- Closes the gap between neighbouring drives at a server's front against radio emissions, by touching metal on both sides.
- It sits on the side of a plastic drive carrier. From that side to the middle of the gap there is 1.3 mm, where it meets an identical piece on the next carrier, or the cage wall.
- Datum: the carrier's front reference line, at the middle of the piece's height. Two 1.2 mm plastic pegs stand 0.85 mm behind it, 3.8 mm above and below.
- The drive's metal case begins 18.5 mm behind the line, flush with the carrier's side, and is 33.75 mm high. It is aluminium, painted dark grey.
- Drives slide in and out past each other, so it must not snag and must spring back each time.
- 16,000 a year.

Contact has to survive repeated sliding, so this is a spring: stainless 301, 0.15 mm thick. It is stamped in a progressive die, which 16,000 a year pays for.

The front band has two 1.3 mm holes and is heat-staked on the pegs. Behind it the strip rises in a shallow arch and comes back down at 20.5 mm, where its end lies on the drive's metal case. Both ends slope gently, so a neighbour slides over it either way.

The case is painted, and on paint the fingers touch no bare metal on the drive and the gap isn't shielded. So the drive's designer is asked for a strip without paint on both sides, bare or conductively plated, from 18.5 to 22.5 mm behind the line and over the leaf's full height of 17.4 mm. The fingers' ends land in the middle of its width, with 2 mm to spare either way. The shield depends on that strip: a drive painted all over leaves the gap open.

Free, the arch is about 1.7 mm high; the neighbour presses it to 1.16 mm. Over a span of 18 mm, held flat by the stakes at the front and resting at the rear, that bends it to roughly 10.3 × 190,000 × 0.15 × 0.58/18² ≈ 530 MPa, a little over half the yield of full-hard 301, about 965 MPa.

Four slots, 1.8 mm wide, divide it into five fingers of about 2 mm, so each finds its own contact. It is 17.4 mm high and leaves the rest of the drive's height open; emissions must be measured.

The part in CadQuery (millimetres):

```python
"""Shield leaf. Origin: the carrier's side, at the middle of the leaf's height."""

import cadquery as cq

R = 1  # inside radius
DRIVE_T = 9.5
DRIVE_Y = 12
BAY_PITCH = 12.1
TAB_END = DRIVE_Y + 6.5
LEAF_T = 0.15
STAKES = [(0.85, -3.8), (0.85, 3.8)]
STAKE_D = 1.2
UP = cq.Vector(0, 0, 1)

rise = (BAY_PITCH - DRIVE_T) / 2 - LEAF_T + 0.01  # as pressed by its neighbour; free, the arch is half as high again

# The points follow one face, and the metal lies on the inner side of the first bend.
near = [cq.Vector(*p) for p in [(0, -0.8), (0, 2.5), (rise, 11.5), (0.02, TAB_END + 2)]]
ways = [(b - a).normalized() for a, b in zip(near, near[1:])]
far = [
    p + (u + v).cross(UP) * (LEAF_T / (1 + u.dot(v)))
    for p, u, v in zip(near, ways[:1] + ways, ways + ways[-1:])
]

leaf = cq.Workplane("XY").polyline(near + far[::-1]).close().extrude(8.7, both=True)
for corner, radius in [(near[1], R + LEAF_T), (far[1], R), (near[2], R), (far[2], R + LEAF_T)]:
    leaf = leaf.edges(cq.selectors.NearestToPointSelector(corner.toTuple())).fillet(radius)

slots = cq.Workplane("YZ", origin=(-1, 12, 0)).rarray(1, 3.8, 1, 4).rect(20, 1.8).extrude(3)
stake_holes = cq.Workplane("YZ", origin=(-1, 0, 0)).pushPoints(STAKES).circle((STAKE_D + 0.1) / 2).extrude(3)

result = leaf.cut(slots).cut(stake_holes)
```
